This case holds the left wheel's gears on a 3.8 kg robot and swings as its suspension arm. Datum: axle centre and motor mounting face; x rearward, y up, z outboard, in mm.

- Pivot: 4 mm pin at (-62, -9), between lugs at z -21 and 19.5; 26 degrees' swing.
- Wheel: 70 diameter, 18 wide, centred at z -10; 19 N load, 0.5 N m peak. Axle bush: 6 × 10 × 10.
- Gears on 2 mm pins at (-19.0, 2.7), (-34.8, -4.7), (-46.5, 2.1); tip radii 13.6, 10.4, 7.9. Axle gear: 15.0. All their teeth lie between z 2.6 and 12.9.
- Motor at (-52.0, 11.6): 10 mm boss, two M2.5 screws 16 apart.
- Spring: 13.4 N rearward at (-60, 33), z 8.
- Cover: seats at z 13.5 and carries the pin's outboard end.
- A switch lever 7 mm ahead of the pivot, z -1 to -12, is released when the wheel hangs 20 mm.
- Keep dirt out ahead of the tread.
- 100,000 yearly.

Gear centres, bearings and suspension loads meet in one piece, so it is injection moulded in stiff PA6-GF30. Floor and walls are 2 mm, and the wall follows the gears with 0.8 mm clearance.

The bush sits in a boss that reaches 9.2 mm inboard, into the wheel. Its middle is then only 7 mm from the tyre's load plane.

A sleeve carries the pivot pin to z -20.8. The bore tapers for the mould and bears only at that far end. With the cover at the other end, this gives a long base against the wheel's twist.

The spring hooks on a 4 mm post. At its root the stress is 13.4 N × 6 mm / 6.3 mm³ = 13 MPa.

Gear pins press into blind holes. Four screw bosses and two peg holes receive the cover, so the pegs guide it before the pins must enter.

A cam on the sleeve works the switch. A curved fender, 1.2 mm clear of the tread, swings with the arm and shuts the gap ahead of it.

CAD program (build123d, mm):

```python
"""Left gear case."""

import math
from itertools import accumulate
from build123d import *

THIN = 2.0
DRAFT = 0.6
NO_DRAFT = 3.05  # walls as low as this are left straight
SMALL_PILOT = 1.75
SMALL_BOSS = 5.4
LEAD_IN = 0.4  # chamfer of bores and journals
CASE_H = 13.5
GEAR_FOOT = 2.6
GEAR_PIN = 2
GEAR_ROOM = 0.8
PIN_FOOT = 0.9
PILOT_D = 2
PILOT_BOSS = 4.6
PINION = (0.5, 14, 0.3)
FIRST = (0.5, 30, -0.3), (0.5, 14, 0.3)
SECOND = (0.5, 40, -0.3), (0.6, 14, 0.3)
THIRD = (0.6, 44, -0.3), (0.8, 12, 0.3)
AXLE_GEAR = (0.8, 36, -0.3)
MOTOR_385 = (27.7, 37.8, 10, 2, 2.3, 12, 16)
TRACK = 235
WHEEL_W = 18
ARM_X = TRACK / 2 + WHEEL_W / 2 + 1  # inner face of the gear case
PIVOT = (-62, -9)
PIVOT_D = 4
WHEEL_WAYS = (172, 205, 150, 120)  # from each gear to the next, starting at the axle
ARM_SCREWS, ARM_PILOTS = [(0, 19.5), (-34, 19.5), (-52, -11), (13, -14.5)], [(18, 0), (-35, -18)]
FENDER_R, FENDER_AT = (36.2, 38.1), (234, 296)  # it swings with the arm and shuts the well ahead of the tread
SPRING_PIN = (-60, 33)
HOOK_W = 4
WHEEL_WELL = (106.5, 147, -70, 38.5)
AXLE_D = 6
BUSH_FOOT = -8
CAM_R, CAM_NOSE, CAM_AT = 6.4, 1, 165  # lets the drop switch go when the wheel hangs 20 down


def polar(r, angle, start=(0, 0)):
    return start[0] + r * math.cos(math.radians(angle)), start[1] + r * math.sin(math.radians(angle))


def rim(r, bearing):
    """A place round the axle, in degrees from straight down toward the rear."""
    return polar(r, bearing - 90)


def lean(height):
    """What the draft takes off a wall over that height."""
    return height * math.tan(math.radians(DRAFT))


def discs(d, *points):
    with BuildSketch() as sketch:
        with Locations(*(points or [(0, 0)])):
            Circle(d / 2)
    return sketch.sketch


def sector(r0, r1, start, end):
    """Part of a ring round the axle, between two such angles."""
    with BuildSketch() as sketch:
        with BuildLine():
            ThreePointArc(rim(r1, start), rim(r1, (start + end) / 2), rim(r1, end))
            Line(rim(r1, end), rim(r0, end))
            ThreePointArc(rim(r0, end), rim(r0, (start + end) / 2), rim(r0, start))
            Line(rim(r0, start), rim(r1, start))
        make_face()
    return sketch.sketch


def tangents(circles):
    """The circles (centre, radius) that a band round them all touches, each with the angles at which it lies on."""
    reach = lambda c, a: polar(1, a)[0] * c[0][0] + polar(1, a)[1] * c[0][1] + c[1]
    outer = [max(circles, key=lambda c: reach(c, a + 0.37)) for a in range(360)]
    order = [c for c, before in zip(outer, outer[-1:] + outer) if c != before]
    leave = [math.degrees(math.atan2(q[1] - p[1], q[0] - p[0]) - math.acos((r - s) / math.dist(p, q))) for (p, r), (q, s) in zip(order, order[1:] + order[:1])]
    return [(p, r, a, a + (b - a) % 360) for (p, r), a, b in zip(order, leave[-1:] + leave, leave)]


def band(circles):
    arcs = tangents(circles)
    with BuildLine() as line:
        for (p, r, a, b), (q, s, c, _) in zip(arcs, arcs[1:] + arcs[:1]):
            ThreePointArc(polar(r, a, p), polar(r, (a + b) / 2, p), polar(r, b, p))
            Line(polar(r, b, p), polar(s, c, q))
    return line.wire()


def wrap(*circles):
    face = Face(band(circles))
    return Sketch([face if face.normal_at().Z > 0 else -face])


def tip_radius(gear):
    module, count, shift = gear
    return module * (count / 2 + 1 + shift)


def drafted(sketch, root, tip, draft=None, on=Plane.XY):
    """The sketch drawn from root to tip; it narrows toward the tip by the mould's draft."""
    draft = DRAFT * (abs(tip - root) > NO_DRAFT) if draft is None else draft
    plane, solids = on.offset(root), []
    way = plane.z_dir * math.copysign(1, tip - root)
    for face in sketch.faces():
        solid = Solid.extrude(plane * face, way * abs(tip - root))
        walls = [f for f in solid.faces() if abs(f.normal_at().dot(way)) < 0.5]
        solids.append(solid.draft(walls, Plane(plane.origin, z_dir=way), draft) if draft else solid)
    return Part(solids)


def pad(sketch, root, tip, draft=None, on=Plane.XY):
    add(drafted(sketch, root, tip, draft, on))


def pocket(sketch, mouth, floor, draft=None, on=Plane.XY):
    add(drafted(sketch, mouth, floor, draft, on), mode=Mode.SUBTRACT)


def spun(*profile):
    """A section of (radius, height) points turned about z."""
    return Solid.revolve(Face(Wire.make_polygon([(0, r, z) for r, z in profile])), 360, Axis.Z)


def countersink(d, mouth, way, *points, size=LEAD_IN):
    """The lead-in of bores that run up or down z from their mouth."""
    cone = spun((0, mouth), (d / 2 + size, mouth), (d / 2, mouth + way * size), (0, mouth + way * size))
    add([Pos(at) * cone for at in points or [(0, 0)]], mode=Mode.SUBTRACT)


WHEEL_MESHES = [(AXLE_GEAR, THIRD[1]), (THIRD[0], SECOND[1]), (SECOND[0], FIRST[1]), (FIRST[0], PINION)]


def centres(meshes, ways):
    return list(accumulate(zip(meshes, ways), lambda at, step: polar(step[0][0][0] * (step[0][0][1] + step[0][1][1]) / 2, step[1], at), initial=(0, 0)))


WHEEL_TRAIN = centres(WHEEL_MESHES, WHEEL_WAYS)


def motor_screws(train, ways, motor):
    return [polar(motor[6] / 2, ways[-1] + turn, train[-1]) for turn in (90, -90)]


def rooms(train, meshes, motor_room):
    return [(at, tip_radius(mesh[0]) + GEAR_ROOM) for at, mesh in zip(train, meshes)] + [(train[-1], motor_room)]


def grown(circles):
    return [(at, r + THIN) for at, r in circles]


def case_features(outside, room, screws, pilots, train, ways, motor):
    """Floor, wall, screw and pilot bosses, gear seats and the motor's seat of a gear case."""
    pad(outside, 0, CASE_H)
    pocket(room, CASE_H, THIN)
    pad(discs(SMALL_BOSS, *screws) + discs(PILOT_BOSS, *pilots), 0, CASE_H)
    pocket(discs(SMALL_PILOT, *screws), CASE_H, THIN)
    pocket(discs(PILOT_D + 0.2, *pilots), CASE_H, THIN + 3)
    countersink(PILOT_D + 0.2, CASE_H, -1, *pilots, size=0.3)
    pad(discs(5, *train[1:-1]), THIN, GEAR_FOOT - 0.1)
    pocket(discs(GEAR_PIN - 0.02, *train[1:-1]), GEAR_FOOT, PIN_FOOT, 0)
    countersink(GEAR_PIN - 0.02, GEAR_FOOT - 0.1, -1, *train[1:-1], size=0.3)
    pocket(discs(motor[2] + 0.1, train[-1]) + discs(2.8, *motor_screws(train, ways, motor)), 0, THIN)


ARM_ROOMS = rooms(WHEEL_TRAIN, WHEEL_MESHES, 13)
ARM_SHAPE = [*grown(ARM_ROOMS), (PIVOT, 4.4)]


def spring_ear():
    return wrap((SPRING_PIN, 4.4), (WHEEL_TRAIN[-1], 12))


with BuildPart() as case:
    pad(spring_ear(), 0, THIN)
    case_features(wrap(*ARM_SHAPE), wrap(*ARM_ROOMS, (PIVOT, 4.4 - THIN)), ARM_SCREWS, ARM_PILOTS, WHEEL_TRAIN, WHEEL_WAYS, MOTOR_385)
    pad(discs(HOOK_W, SPRING_PIN), THIN, CASE_H)
    sleeve_end = WHEEL_WELL[0] + 0.2 - ARM_X
    for end in (sleeve_end, CASE_H):
        pad(discs(8.4, PIVOT), 0, end)
    pad(wrap(*[(polar(r, CAM_AT, PIVOT), CAM_NOSE) for r in (PIVOT_D - 0.5, CAM_R)]), 0, sleeve_end + 6)  # cam of the drop switch
    pocket(discs(PIVOT_D + 0.15 + 2 * lean(CASE_H - sleeve_end), PIVOT), CASE_H, sleeve_end)  # the pin bears at its far end and in the cover
    for end in (THIN, sleeve_end + 0.7):
        pad(sector(*FENDER_R, *FENDER_AT), 0, end)
    pad(discs(14.4), 0, BUSH_FOOT - 1.2)
    add(spun((0, THIN), (5.1 + LEAD_IN, THIN), (5.1, THIN - LEAD_IN), (5.05, BUSH_FOOT + 5.5), (4.97, BUSH_FOOT + 5), (4.97, BUSH_FOOT), (0, BUSH_FOOT)), mode=Mode.SUBTRACT)  # seat of the bush
    pocket(discs(AXLE_D + 1), BUSH_FOOT, BUSH_FOOT - 1.2)

result = case.part
```
